The control console of a heating bath sits in a notch of the bath's round shell. Liquid that runs down the shell must not get in over the console's top, where the electronics are.

The console's top is flat. The shell's lower edge stands 1 mm above it and follows an arc about the bath's axis, from 135.0 to 137.3 mm radius. Behind that edge the console has an upstand, whose rounded foot reaches out to 134.2 mm radius. The notch is 139 mm wide at its top, with 2 mm radii in its upper corners. Console and shell are brought together during assembly and parted for repair. Expect water, bath oil, ethanol and warmth from the pan. 3,000 a year.

A 1 mm gap between two mouldings is never even, so the seal has to be soft: closed-cell silicone foam, which takes the warmth and doesn't soak up water or ethanol. Bath oil can swell it, silicone oil most of all, so a strip that has swollen must be replaced. At 1.5 mm thick it is squeezed by a third and presses only lightly on the console.

In plan it is an arc from 134.25 to 138 mm radius. That covers the shell's edge by about 0.7 mm on each side and just clears the foot of the upstand, so the strip lies flat. It is 132 mm wide, which keeps its ends out of the notch's rounded corners.

A straight strip would bend to the arc, as its inner side shortens by only 1.4%, but laid by hand it could wander, and it has only 0.7 mm to spare on each side of the shell's edge. This one is cut to its curve from sheet with a steel-rule die and glued to the console, so it stays in place when the two are parted.

The model, in FreeCAD:

```python
"""Console strip."""

import FreeCAD as App
import Part
from FreeCAD import Vector

SHELL_R = 139
CONSOLE_W = 136
STRIP_T = 1.5


def oblong(x, y, w, h, z0, z1):
    return Part.makeBox(w, h, z1 - z0, Vector(x - w / 2, y - h / 2, z0))


def ring(outer, bore, z0, z1):
    base = Vector(0, 0, z0)
    return Part.makeCylinder(outer / 2, z1 - z0, base).cut(Part.makeCylinder(bore / 2, z1 - z0, base))


strip = ring(2 * SHELL_R - 2, 2 * SHELL_R - 9.5, 0, STRIP_T)
strip = strip.common(oblong(0, -SHELL_R, CONSOLE_W - 4, 100, 0, STRIP_T))

result = strip
Part.show(result)
```
